Two solenoid valves on a moving carriage work two hydraulic cylinders, and this part joins them to their hoses. The valves have the ISO 4401-03 port pattern, are 46 mm wide and sit side by side on top. Pressure and tank lines come from the left on some carriages and from the right on others; four hoses to the cylinders leave downward. All hose ports are M14 x 1.5. The part is held against an upright support by two M8 screws, 80 mm apart and 55 mm below the valves' face. Oil is at 200 bar, relieved at 210, and each valve passes up to 55 l/min. Thirty a year.

One drilled block replaces a cluster of pipes and fittings that could shake loose. I make it from C45, 130 x 100 x 65 mm, faced on all six sides and drilled from five.

The valves stand 48 mm apart, so 2 mm stays between them, and one is turned round so that both pressure ports face the middle. Two 8 mm galleries run from end to end, for pressure and tank. Each has an M14 port at both ends. Hoses connect on whichever side suits, and plugs close the other.

The tank gallery lies 32 mm off the valves' centre line, so a cross drilling joins each tank port to it; its mouth is plugged with M10 x 1. Four 11 mm drillings rise from below and break into the valves' outlets. They leave 5.5 mm of steel to the pressure gallery.

In the 6.5 mm drillings, 55 l/min runs at 28 m/s. That costs about 3.4 bar per velocity head. With both valves open, the 8 mm pressure gallery carries 110 l/min at its fed end. There the oil runs at 36 m/s and costs about 6 bar per velocity head. 200 bar can spare both.

The model, in CadQuery:

```python
"""Valve block."""

import math
import cadquery as cq

BLOCK_L = 130
BLOCK_W = 100
BLOCK_H = 65
BLOCK_SCREW = (40, -55)
VALVE_X = 24
VALVE_PT = 10.4
VALVE_AB = 8.75
VALVE_SCREWS = [(-15.5, 21.5), (15.5, 21.5), (-16.25, -19), (16.25, -19)]
P_GALLERY, T_GALLERY, WORK_PORT = (0, -42), (-32, -24), (21, 15)  # drillings
PORT, PORT_PITCH, PORT_DEPTH = 14, 1.5, 14
COARSE = {4: 0.7, 5: 0.8, 6: 1, 8: 1.25, 10: 1.5, 12: 1.75, 14: 2, 20: 2.5}
CLEAR = {4: 4.5, 5: 5.5, 6: 6.6, 8: 9, 10: 11, 12: 13.5, 14: 16, 20: 22}
POINT = 118  # of the drills


def tan(degrees):
    return math.tan(math.radians(degrees))


def turned(profile):
    return cq.Workplane("XZ").polyline(profile).close().revolve(360, (0, 0, 0), (0, 1, 0)).solids().val()


def drill(places, d, depth):
    """Blind holes down from the places on a workplane; each ends in the drill's point."""
    r = d / 2
    tool = turned([(0, 0), (r, 0), (r, -depth), (0, -depth - r / tan(POINT / 2))])
    return places.eachpoint(lambda loc: tool.moved(loc), True)


def tap(places, size, depth, pitch=None):
    pitch = pitch or COARSE[size]
    r = round(size - pitch + 0.01, 1) / 2
    bottom = depth + 3 * pitch
    tool = turned(
        [
            (0, 0),
            (size / 2, 0),
            (size / 2, -depth),
            (r, -depth),
            (r, -bottom),
            (0, -bottom - r / tan(POINT / 2)),
        ]
    )
    return places.eachpoint(lambda loc: tool.moved(loc), True)


block = cq.Workplane("XY").box(BLOCK_L, BLOCK_W, BLOCK_H, centered=(True, True, False)).translate((0, 0, -BLOCK_H))

top = cq.Workplane("XY")
front = cq.Workplane("XZ", origin=(0, -BLOCK_W / 2, 0))
bottom = cq.Workplane(cq.Plane(origin=(0, 0, -BLOCK_H), xDir=(1, 0, 0), normal=(0, 0, -1)))

for side in (1, -1):
    middle, tank = side * VALVE_X, side * (VALVE_X + VALVE_PT)
    end = cq.Workplane(cq.Plane(origin=(side * BLOCK_L / 2, 0, 0), xDir=(0, side, 0), normal=(side, 0, 0)))
    screws = [(middle + side * x, side * y) for x, y in VALVE_SCREWS]
    returns = [(tank, 0), (middle, -VALVE_AB), (middle, VALVE_AB)]
    ports = [(side * y, z) for y, z in (P_GALLERY, T_GALLERY)]
    block = (
        block.cut(tap(top.pushPoints(screws), 5, 12))
        .cut(drill(top.pushPoints([(side * (VALVE_X - VALVE_PT), 0)]), 6.5, -P_GALLERY[1]))  # P
        .cut(drill(top.pushPoints(returns), 6.5, -T_GALLERY[1]))  # T, A and B
        .cut(drill(front.pushPoints([(tank, T_GALLERY[1])]), 6.5, BLOCK_W / 2))
        .cut(tap(front.pushPoints([(tank, T_GALLERY[1])]), 10, 10, pitch=1))
        .cut(tap(end.pushPoints(ports), PORT, PORT_DEPTH, pitch=PORT_PITCH))
    )

galleries = cq.Workplane("YZ").pushPoints([P_GALLERY, T_GALLERY]).circle(8 / 2).extrude(BLOCK_L / 2, both=True)
work_ports = bottom.rarray(2 * WORK_PORT[0], 2 * WORK_PORT[1], 2, 2)
block_screws = (
    cq.Workplane("XZ")
    .pushPoints([(-BLOCK_SCREW[0], BLOCK_SCREW[1]), BLOCK_SCREW])
    .circle(CLEAR[8] / 2)
    .extrude(BLOCK_W / 2, both=True)
)

result = (
    block.cut(galleries)
    .cut(drill(work_ports, 11, BLOCK_H - 18))
    .cut(tap(work_ports, PORT, PORT_DEPTH, pitch=PORT_PITCH))
    .cut(block_screws)
)
```
